The rear ball bearing of a servo motor, 26 outside, must not shift in its housing, because an optical encoder beside it works with a gap of 0.15 mm. This part holds the outer ring forward against its snap ring, against a rearward push of 198 N; the ring stands 0.2 proud of the housing's face, which has three M2.5 tapped holes at radius 17.5, at 15, 135 and 255 degrees. A shim and hub up to 14 across turn in the middle, an encoder base leaves 4 mm above the housing's face, screw heads included, out to radius 21.5 round the holes and 19.5 elsewhere, and 40,000 are made a year.

The bearing stands 0.2 proud, so a flat plate pulled down at its edge presses on the ring before it reaches the housing. It needs no bends, but it must flex without taking a set, so it is blanked from 1.2 mm spring steel and coated with zinc.

The ring is 31 outside and 22 inside: it covers 2 mm of the bearing's outer ring and leaves 4 mm round the turning shim. Three ears of 3.6 radius carry 2.9 holes, and fillets blend them into the ring.

At 0.3 N m an M2.5 screw pulls with about 600 N. The ear's tip, at radius 21.1, rests on the housing and the bearing's edge is at 13, so the bearing gets 3.6 / 8.1 of that, some 800 N from three screws, against 198. Plate and pan heads reach 3.5 above the housing's face, under the 4 allowed.

The model, in FreeCAD:

```python
"""Bearing retainer, drawn flat. Its underside, z = 0, lies on the bearing, 0.2 above the housing's face."""

import math
import FreeCAD as App
import Part
from FreeCAD import Vector


def sin(degrees):
    return math.sin(math.radians(degrees))


def cos(degrees):
    return math.cos(math.radians(degrees))


def polar(radius, degrees):
    return Vector(radius * cos(degrees), radius * sin(degrees), 0)


M25_CLEAR = 2.9
RETAINER_AT = [polar(17.5, a) for a in (15, 135, 255)]
RETAINER_T, RETAINER_OD, RETAINER_ID, RETAINER_EAR_R = 1.2, 31, 22, 3.6
RETAINER_FILLET_R = 3


def fillet_arc(centre, start, end):
    """The short arc about centre from start to end."""
    towards = (start + end) * 0.5 - centre
    towards.normalize()
    return Part.Arc(start, centre + towards * RETAINER_FILLET_R, end).toShape()


# Each fillet's centre lies at a known distance from the disc's centre and the ear's
disc_r = RETAINER_OD / 2
to_disc = disc_r + RETAINER_FILLET_R
to_ear = RETAINER_EAR_R + RETAINER_FILLET_R

edges = []
for ear in RETAINER_AT:
    angle = math.degrees(math.atan2(ear.y, ear.x))
    spread = math.degrees(math.acos((to_disc**2 + ear.Length**2 - to_ear**2) / (2 * to_disc * ear.Length)))
    before = polar(to_disc, angle - spread)
    after = polar(to_disc, angle + spread)
    ear_start = ear + (before - ear) * (RETAINER_EAR_R / to_ear)
    ear_end = ear + (after - ear) * (RETAINER_EAR_R / to_ear)
    disc_start = polar(disc_r, angle + spread)
    edges += [
        fillet_arc(before, polar(disc_r, angle - spread), ear_start),
        Part.Arc(ear_start, polar(ear.Length + RETAINER_EAR_R, angle), ear_end).toShape(),
        fillet_arc(after, ear_end, disc_start),
        Part.Arc(disc_start, polar(disc_r, angle + 60), polar(disc_r, angle + 120 - spread)).toShape(),
    ]

outline = Part.Face(Part.Wire(edges))
retainer = outline.extrude(Vector(0, 0, RETAINER_T))

holes = [Part.makeCylinder(RETAINER_ID / 2, RETAINER_T + 2, Vector(0, 0, -1))]
for at in RETAINER_AT:
    holes.append(Part.makeCylinder(M25_CLEAR / 2, RETAINER_T + 2, at - Vector(0, 0, 1)))
retainer = retainer.cut(holes)

result = retainer
Part.show(result)
```
